- Carries a stepper motor that drives a toothed belt. Datum: the middle of the motor's mounting face; x towards the supporting wall, y backwards along the motor, z up; mm.
- Motor: 42 square, behind y = 0; pilot 22 across, four M3 threads on a 31 square, shaft forwards.
- Belt: in the plane y = -16.5, pulling towards -x with 28 N, about 65 N at a stall.
- Wall: 2 thick, inner face at x = 26, with two M3 clearance holes at y = -16.5, z = ±8.5. Screws come from outside, M3 × 12.
- To fit the belt, the motor must stand at least 4.2 nearer the idler (-x), still held by its screws.
- A fixed 10 mm shaft runs along x at y = -15, z = 21.
- 1,000 a year.

The motor's face and the wall are square to each other, so a single bend in 2 mm sheet joins them. Aluminium 5052 bends well and is cut by laser with all its holes.

I point the leg forwards, not back beside the motor. Its two pressed-in nuts then lie in the belt's own plane, and the pull doesn't tip the bracket on the wall. The price is bending in the sheet: 65 N × 15.5 mm is about 1,000 N·mm. Through the motor's screw holes, where 39 mm of width is left, that makes 39 MPa.

The nuts also solve the belt's fitting. Wall, leg and nut take 5.5 mm of the 12 mm screws, so the bracket can back off 6.5 mm with full thread.

The leg is notched above z = 15, which clears the fixed shaft by 1 mm. The pilot hole has 0.15 mm of play a side.

The model, in build123d:

```python
"""Motor bracket. About the middle of the X motor's face."""

from build123d import *

SHEET = 2
M3_HOLE = 3.4
M3_CLINCH = 4.2
IDLER_MID = 10.5
MOTOR_PILOT = 22
BRACE_Y = 6
BRACE_HALF = 149
BRACE_IN = BRACE_HALF - SHEET
SHAFT_Z = (196, 150)
X_BELT_Y = BRACE_Y + 2 * SHEET + IDLER_MID
X_BELT_Z = 129
X_MOTOR_X = 121
X_MOTOR, X_MOTOR_Y = (42, 34, 31, 24), 37  # NEMA 17: square, length, holes, shaft
BRACKET_HALF, BRACKET_LEG, BRACKET_NOTCH = 23, 24.5, (28, 144)  # the leg points forward, and is notched at this y and z for the lower shaft
BRACKET_SCREWS = [(X_BELT_Y, X_BELT_Z + i * 8.5) for i in (-1, 1)]  # in the belt's plane, so that its pull doesn't tip the bracket; backed off, they let the motor in by 6.5
RIGHT = (1, 0, 0)


def middle(pair):
    return (pair[0] + pair[1]) / 2


def span(pair):
    return pair[1] - pair[0]


def facing(way, *at):
    """The place at a point whose z points that way."""
    return Plane(at, (0, 1, 0) if way[0] else (1, 0, 0), way).location


def oblong(xs, ys, radius=0):
    """A rectangle between two x and two y."""
    with BuildSketch(mode=Mode.PRIVATE) as s:
        with Locations((middle(xs), middle(ys))):
            RectangleRounded(span(xs), span(ys), radius) if radius else Rectangle(span(xs), span(ys))
    return s.sketch


def bent(t, *points):
    """The section of a sheet, t thick, along its middle line; inside radius t."""
    with BuildSketch(mode=Mode.PRIVATE) as s:
        with BuildLine():
            FilletPolyline(*points, radius=1.5 * t)
        trace(line_width=t)
    return s.sketch


def square(pitch):
    return [(i * pitch / 2, j * pitch / 2) for i in (-1, 1) for j in (-1, 1)]


x = BRACE_IN - SHEET / 2 - X_MOTOR_X
with BuildPart() as p:
    with BuildSketch():
        add(bent(SHEET, (-BRACKET_HALF, -SHEET / 2), (x, -SHEET / 2), (x, -BRACKET_LEG)))
    extrude(amount=BRACKET_HALF, both=True)
    with BuildSketch(Plane.YZ):
        with Locations((-X_MOTOR_Y, -X_BELT_Z)):
            add(oblong((0, BRACKET_NOTCH[0]), (BRACKET_NOTCH[1], SHAFT_Z[0]), SHEET))
    extrude(amount=x + SHEET, mode=Mode.SUBTRACT)
    with BuildSketch(Plane.XZ):
        Circle(MOTOR_PILOT / 2 + 0.15)
        with Locations(*square(X_MOTOR[2])):
            Circle(M3_HOLE / 2)
    extrude(amount=SHEET, mode=Mode.SUBTRACT)
    with Locations(*[facing(RIGHT, x, y - X_MOTOR_Y, z - X_BELT_Z) for y, z in BRACKET_SCREWS]):
        Hole(M3_CLINCH / 2, SHEET)

result = p.part
```
